Two taper roller bearings 32005 share a 25 mm shaft in a robot's pivot, with their small ends facing each other. Their outer rings bear on a land in the housing that is 10.04 mm wide and has a 41 mm bore. The inner rings' facing ends are 30 mm across, and the rollers and cages start just outside that. The inner rings are a press fit on the shaft, which measures 25.015 mm.

I need the piece between the inner rings. When they are clamped against it with about 25 kN, the bearings must end up preloaded by 0.04 mm, whatever the tolerances of the set. The shaft goes in last, with a 1 mm chamfer at its end, and must find its way through without anyone reaching inside. 600 a year.

Preload comes from length: with outer rings 10.04 mm apart, a 10.00 mm spacer closes the bearings by 0.04. The shaft's press fit adds to that: 0.015 mm of interference swells the inner raceways by about 0.012 mm in diameter, which on a 16° taper is worth about 0.04 mm over the two bearings and would double the preload. Bearing widths also vary by more than the preload allows, so each spacer is turned long from C45 tube, then ground to the gap measured between its own two inner rings before the shaft is in, less the preload, plus 2.8 times the measured interference. With the figures above that comes to 10.04 mm, which is the length drawn.

Both ends are 30 mm across for 3 mm, matching the inner rings. Ends of 2 mm would be 1 mm too short for the cages: bearing tables ask for 3 mm of free room at this end of a 32005. That leaves the collar 4 mm wide. With a 25.2 mm hole the end area is 208 mm², so 25 kN gives 120 MPa, which C45 carries.

Between the ends a collar grows to 40.2 mm. It rests in the 41 mm bore and keeps the loose spacer within 0.4 mm of centre. The shaft's 1 mm chamfer picks it up from there. Once the shaft is in, it centres the spacer, and the collar runs clear of the housing.

The model, in FreeCAD:

```python
"""Bearing spacer."""

import math
import FreeCAD as App
import Part
from FreeCAD import Vector

BEARING_BORE = 25
SPACER = 10.04  # for a gap of 10.04 and a press fit of 0.015; each is ground to suit its own bearings
CAGE_ROOM = 3  # free beside each inner ring
SEAL_LAND_D = 30
SHOULDER_BORE = 41


def chamfered(corners):
    """Corners (r, z) of a turned profile; (r, z, c) is chamfered by c."""
    points = []
    for k, corner in enumerate(corners):
        if len(corner) > 2 and corner[2]:
            for other in (corners[k - 1], corners[k + 1 - len(corners)]):
                share = corner[2] / math.dist(corner[:2], other[:2])
                points.append(tuple(a + (b - a) * share for a, b in zip(corner[:2], other)))
        else:
            points.append(corner[:2])
    return points


def section(*corners):
    """The half section of a turned piece, to be revolved about z."""
    points = [Vector(r, 0, z) for r, z in chamfered(corners)]
    return Part.Face(Part.makePolygon(points + points[:1]))


def spacer_profile():
    hole, land, collar = BEARING_BORE / 2 + 0.1, SEAL_LAND_D / 2, SHOULDER_BORE / 2 - 0.4
    return ((hole, 0), (land, 0), (land, CAGE_ROOM), (collar, CAGE_ROOM, 0.5), (collar, SPACER - CAGE_ROOM, 0.5), (land, SPACER - CAGE_ROOM), (land, SPACER), (hole, SPACER))


def make_bearing_spacer():
    """Its collar centres it in the housing until the shaft comes; it is ground to the measured gap between its cones, less the preload, plus an allowance for the shaft's press fit."""
    return section(*spacer_profile()).revolve(Vector(0, 0, 0), Vector(0, 0, 1), 360)


result = make_bearing_spacer()
Part.show(result)
```
